The sections of a telescopic boom are guided sideways by acetal pucks, which adjusting screws push inward. This part lies between screw and puck.

- Both lie in a round hole, 40 mm in diameter and 20 mm deep from the tube's inner face.
- The puck is 39.8 mm across and 14 mm thick. During assembly puck and part must sink flush into the hole.
- The screw is M20 with a flat end 15 mm across.
- A heavy pane held out to one side may press a puck with an estimated 30 kN.
- The parts must slide in by hand, either way round.
- Grease, some water.
- 960 a year.

Acetal yields at roughly 65 MPa. The bare screw would press it with 30,000 / 177 = 170 MPa and sink in, and the play would come back. Spread over the whole puck, the same push is 24 MPa.

So a steel disc of the puck's own diameter, 39.8 mm, goes between them. The hole leaves 20 − 14 = 6 mm, and the disc uses all of it, because it is bent where it overhangs the screw. Taken as a round plate, pressed evenly all over and held on the 15 mm in its middle, it is bent there by 30,000 / 4π × (1.3 × ln(39.8 / 15) + 0.15) = 3,390 N·mm per mm of width, and sees 6 × 3,390 / 6² = 565 MPa. C45 yields at roughly 300 to 430 MPa: a disc of it would take a dish, and the play would come back. There is no room for a thicker one, so the disc must be made of 42CrMo4, bought quenched and tempered, which yields at 650 MPa or more in a bar of this size.

It is turned from bar and zinc-plated. Both edges have the same 0.5 mm chamfer, so it cannot be fitted the wrong way round, and 0.2 mm of clearance lets it follow the screw.

The part in FreeCAD (millimetres):

```python
"""Puck disc."""

import FreeCAD as App
import Part
from FreeCAD import Vector

SIDE_PUCK = (39.8, 14)
PUCK_DISC_T = 6


def turned(*corners):
    """A half section (radius, z) revolved about z."""
    points = [Vector(x, 0, z) for x, z in corners]
    face = Part.Face(Part.makePolygon(points + points[:1]))
    return face.revolve(Vector(0, 0, 0), Vector(0, 0, 1), 360)


length = PUCK_DISC_T

r = SIDE_PUCK[0] / 2
result = turned((0, 0), (r - 0.5, 0), (r, 0.5), (r, length - 0.5), (r - 0.5, length), (0, length))
Part.show(result)
```
